- Job: clamp the outer rings of a bearing pair in the underside of an aluminium housing. The pair carries the upright ball screw of a drilling head.
- Datum: the screw's axis and the housing's lower face. The lower bearing's outer ring lies flush with that face; it is 28 mm outside and about 19 mm inside.
- Housing: four M4 threads, 9 mm deep, on a 42 mm circle at 90°. The face reaches 29 mm from the axis at its nearest edge.
- Turning parts to keep clear of: the bearing's inner ring, 18.4 mm across, and the 16 mm screw, which passes through.
- Load: up to 4.1 kN downwards when the servo lifts at its peak.
- The rings must be gripped without any slack.
- Indoors, lightly greased; 240 a year.

The rings lie flush with the housing, so a flat cap might touch the housing before it grips them. I give it a raised land, 28 mm outside, 24 mm inside and 0.5 mm high. The land meets the ring first and the flange stays 0.5 mm off the housing, so all the screw force goes into the bearing.

The 24 mm bore leaves 4 mm around the screw and touches only the outer ring. The flange is 54 mm across and 4.5 mm thick, with four 4.5 mm holes on the 42 mm circle.

At 4.1 kN each screw takes about 1 kN, so each must be tightened to more than that or the rings come loose. I take 1.5 kN each, 6 kN in all, which needs about 0.2 x 4 x 1.5 = 1.2 N m. As the flange stands off the housing, this force always bends it between screws and land. The cap is an open ring, so it tilts about the land and is stressed most at the edge of its bore: 6 x 6,000 x 7 / (2π x 12 x 4.5² x ln(27 / 12)) = 204 N/mm². C45 yields at about 300 N/mm², so it carries that, and it is three times as stiff as aluminium. The usual 3 N m for an M4 screw would give 15 kN in all and 509 N/mm², and bend the cap for good, so the assembly drawing must call for 1.2 N m. It is a round part, turned from bar, drilled for the screws and blackened.

The model, in CadQuery:

```python
"""Z bearing cap."""

import cadquery as cq

CLEAR = {3: 3.4, 4: 4.5, 5: 5.5, 6: 6.6, 8: 9, 10: 11, 12: 13.5, 16: 17.5, 20: 22}
CAP_LAND = 0.5  # a bearing cap clamps the outer rings before it meets the housing

bearing_d = 28
shoulder = 24
cap_d = 54
cap_t = 5
cap_pcd = 42
cap_bolt = 4

cap = (
    cq.Workplane("XY", origin=(0, 0, -cap_t))
    .circle(cap_d / 2)
    .extrude(cap_t - CAP_LAND)
    .union(cq.Workplane("XY", origin=(0, 0, -CAP_LAND)).circle(bearing_d / 2).extrude(CAP_LAND))
    .cut(cq.Workplane("XY", origin=(0, 0, -cap_t)).circle(shoulder / 2).extrude(cap_t))
    .cut(
        cq.Workplane("XY", origin=(0, 0, -cap_t))
        .polarArray(cap_pcd / 2, 0, 360, 4)
        .circle(CLEAR[cap_bolt] / 2)
        .extrude(cap_t)
    )
)

result = cap
```
